Please close the open end of a large box beam and stiffen the bolting flange beside it. Looking at the end, the datum is the flange's lower outer corner, x toward the beam, z up.

- The flange fills x 0 to 20 and z 0 to 770.
- The beam, a hollow section with a 16 mm wall, fills x 20 to 270 and z 95 to 695. Both end in one plane.
- M24 bolts clamp the flange to a leg in rows at z 45 and 735. Their heads are on the beam's side, the nearest 35 mm in from the end, and a socket must get at them. In curves such a bolt pulls with up to 91 kN.

The steel is painted after welding and stands in sea air 11 m up. Quantity: 600 a year.

The end must be shut against rain, and the flange stands 95 mm below the beam and 75 above it with nothing behind it at its end. One plate does both jobs: it covers the beam's mouth and acts as a rib for the flange.

I cut it from 10 mm S355 by laser. It is 754 high along the flange and 272 wide, from x 8 to x 280, so it reaches just past the beam's far side. It is welded flat on the end plane, outside the bolts' row, which leaves about 14 mm between the end bolt's head and the plate for a socket.

Toward the far side the edges slope in, since the flange's bending fades there. At the last edge the plate runs from 60 to 720, still 35 and 25 mm past the beam, as a ledge for the weld. The cut corners also leave no sharp point.

The plate stops 8 mm short of the flange's bolting face and of its lower and upper ends, and stands 10 mm past the beam's far face. If it lay flush there, the weld that keeps the rain out would have no ledge, and a bead on the bolting face would hold the flange off the leg. As it is, a 6 mm fillet fits all round the joint, and the bolting face stays clear. Behind the flange the fillet takes 6 of the socket's 14 mm; a socket about 50 mm across needs less than 5.

The model, in CadQuery:

```python
"""Cross beam cap, drawn lying flat: x is the brief's x, y is the brief's z, and the thickness runs along z."""

import cadquery as cq

LEG_TOP = 11840
HEAD_LOW = 11070
HEAD_FLANGE_T = 20
CROSS_W = 250


def make_cross_beam_cap():
    inset, ledge = 8, 10  # room for a 6 mm fillet: on the flange's end, and on the plate past the beam's far face
    far, high = HEAD_FLANGE_T + CROSS_W + ledge, LEG_TOP - HEAD_LOW
    return (
        cq.Workplane("XY")
        .polyline([(inset, inset), (far - 40, 20), (far, 60), (far, high - 50), (far - 40, high - 20), (inset, high - inset)])
        .close()
        .extrude(10)
    )


result = make_cross_beam_cap()
```
